Five push switches on a circuit board have to be worked from outside a bedside unit, by patients with poor control of their fingers. The switches stand 14 mm apart in a row and are 5 mm high. The housing's roof is 3 mm thick, with its underside 9.4 mm above the board and a hole over each switch that narrows from 10.3 mm at the top to 10.1 mm at the underside. On the user's side the feet of a connector, 3 mm high, begin 9.4 mm from the row; on the other side a display opening begins 18.5 mm away. The unit is wiped daily. The keys should stay in place without any fixing of their own. 20,000 a year.

One silicone moulding gives all five keys, their return spring and a barrier under the holes against a wet cloth. It is a mat, 70 by 19 mm and 1 mm thick, on two rails that stand on the board. Its height of 9.4 mm equals the gap under the roof, so the closed housing traps it.

The keys are 9.5 mm across at the mat, where the holes are 10.1 mm, so 0.3 mm is free all round. They rise 1.5 mm above the roof, enough to find by touch. Under each a 4 mm plunger ends 0.3 mm above its switch, so a resting key doesn't press it. The mat flexes between the rails, whose middles are 16 mm apart. Their outer faces lie 8.8 mm from the row and clear the connector's feet by 0.6 mm.

The part is pressed in a closed mould that parts under the mat. Keys and plungers taper by 2 degrees for release.

The part in CadQuery (millimetres):

```python
"""Keypad. A mat on two rails; each key has a plunger over its switch."""

import math
import cadquery as cq

DRAFT = 1
UNIT_H = 57
UNIT_WALL = 3
BOARD_Z = 43
BOARD_T = 1.6
KEYS, KEY_D, SWITCH_H = [(14 * k, -11) for k in range(-2, 3)], 9.5, 5  # mode, time, start and pause, level down, level up


def tan(degrees):
    return math.tan(math.radians(degrees))


def drafted(length, width, radius, low, high, draft=DRAFT):
    """A rounded block that narrows from z = low toward z = high."""
    inset = abs(high - low) * tan(draft)
    sections = [
        cq.Sketch()
        .rect(length - 2 * less, width - 2 * less)
        .vertices()
        .fillet(radius)
        .moved(cq.Location(cq.Vector(0, 0, z)))
        for z, less in ((low, 0), (high, inset))
    ]
    return cq.Workplane("XY").placeSketch(*sections).loft(ruled=True)


def post(d, low, high, draft=DRAFT):
    """A round boss or core pin that narrows from z = low toward z = high."""
    return (
        cq.Workplane("XZ")
        .polyline([(0, low), (d / 2, low), (d / 2 - abs(high - low) * tan(draft), high), (0, high)])
        .close()
        .revolve(360, (0, 0), (0, 1))
    )


mat, length, width = UNIT_H - UNIT_WALL - BOARD_Z - BOARD_T, KEYS[-1][0] - KEYS[0][0] + 14, 19
keypad = drafted(length, width, 1, mat - 1, mat)

rail = drafted(length - 2, 1.6, 0.5, mat - 1, 0)
for y in (-(width - 3) / 2, (width - 3) / 2):
    keypad = keypad.union(rail.translate((0, y, 0)))

key = post(KEY_D, mat, mat + UNIT_WALL + 1.5, 2)
plunger = post(4, mat - 1, SWITCH_H + 0.3, 2)
for x, _ in KEYS:
    keypad = keypad.union(key.translate((x, 0, 0))).union(plunger.translate((x, 0, 0)))

result = keypad.faces(">Z").edges().fillet(1)
```
